- Carries the rotor and propeller of a direct-drive motor at up to 50,000 rpm.
- Zero height is the underside of the lower bearing.
- Bearings: 1.5 mm bore, inner ring 2.3 mm outside, at z 0 to 2 and z 5.3 to 7.3.
- Rotor cap: 2.00 mm bore, pressed on from above, from z 7.7 to 10.2.
- Propeller: sits at z 10.2 and grips between 2 and 5 mm above that. Pressing it on takes up to 120 N, with the shaft's lower end supported.
- Below the lower bearing come a 0.3 mm washer and an E-clip DIN 6799 1.2, 0.3 mm thick. A 4 mm hole, 2 mm deep, is free there.
- Loads: 7 mN m, 1.4 N upward in flight, and downward knocks on landing.
- Our narrowest grooving blade is 0.5 mm.
- We need 8,000 a year.

Lift pulls this shaft up and landings drive it down, so it needs a stop at each end of the bearings. For landings I turn a flange between the upper bearing and the cap. Its 2.2 mm foot stands only on the bearing's inner ring, and it widens to 2.8 mm under the cap. For lift, the clip sits in a 1.2 mm groove. The groove is 0.5 mm wide to suit the blade, and its lower edge is placed to leave 0.1 mm of end play.

A sliding-head lathe turns the shaft from 3 mm bar, with its flange, collar and groove. That cuts most of the bar away, but it's only 0.6 g a piece, or 5 kg of steel a year. Heading from wire would save that steel, which at 8,000 a year doesn't pay for the dies, and the groove would still need a lathe. 420 stainless can then be hardened, and grinding from end to end gives a true 1.5 mm for the bearings and propeller. The collar is 2.02 mm, a 0.02 mm press in the cap, with a tapered lead-in.

Pressing a propeller on loads the 1.2 mm section in the groove to 120 / 1.13 = 106 MPa. The shaft is 16.6 mm long and ends inside the free hole.

The part in build123d (millimetres):

```python
"""Shaft."""

from build123d import *

TUBE_TOP = 7.3
BEARING_W = 2
BEARING_Z = (0, TUBE_TOP - BEARING_W)
RING_Z = 3.1
RING_H = 4.6
SEAT_Z = 10.2
CAP_Z = RING_Z + RING_H
SHAFT_D, SHAFT_FROM, SHAFT_TO = 1.5, -1.4, SEAT_Z + 5  # ground h5 from end to end, to slide through the bearings and carry the propeller true
COLLAR_D = 2.02
COLLAR_TO = SEAT_Z - 0.1
COLLAR_LEAD_IN = 0.4
FLANGE_D, FLANGE_FOOT_D, FLANGE_RIM = 2.8, 2.2, 0.2  # the cap is pressed down onto this flange, whose foot stands on the upper bearing's inner ring
WASHER_T = 0.3
END_PLAY = 0.1
CLIP_T = 0.3
GROOVE_D = 1.2
GROOVE_W = 0.5  # as wide as the narrowest grooving blade
CLIP_Z = BEARING_Z[0] - WASHER_T - CLIP_T
GROOVE_Z = CLIP_Z - END_PLAY
EDGE = 0.15


def turned(profile):
    """A half section through points (radius, z), for revolving about Z."""
    with BuildSketch(Plane.XZ) as section:
        Polygon(*profile, align=None)
    return section.sketch


def shaft_profile():
    """From the lower end to the upper one, without the groove: (radius, z)."""
    r, collar, flange = SHAFT_D / 2, COLLAR_D / 2, FLANGE_D / 2
    return [(r - EDGE, SHAFT_FROM), (r, SHAFT_FROM + EDGE), (r, TUBE_TOP), (FLANGE_FOOT_D / 2, TUBE_TOP), (flange, CAP_Z - FLANGE_RIM), (flange, CAP_Z), (collar, CAP_Z),
            (collar, COLLAR_TO - COLLAR_LEAD_IN), (collar - 0.1, COLLAR_TO), (r, COLLAR_TO), (r, SHAFT_TO - EDGE), (r - EDGE, SHAFT_TO)]


with BuildPart() as shaft:
    revolve(turned([(0, SHAFT_FROM), *shaft_profile(), (0, SHAFT_TO)]), Axis.Z)
    revolve(turned([(GROOVE_D / 2, GROOVE_Z), (SHAFT_D, GROOVE_Z), (SHAFT_D, GROOVE_Z + GROOVE_W), (GROOVE_D / 2, GROOVE_Z + GROOVE_W)]), Axis.Z, mode=Mode.SUBTRACT)

result = shaft.part
```
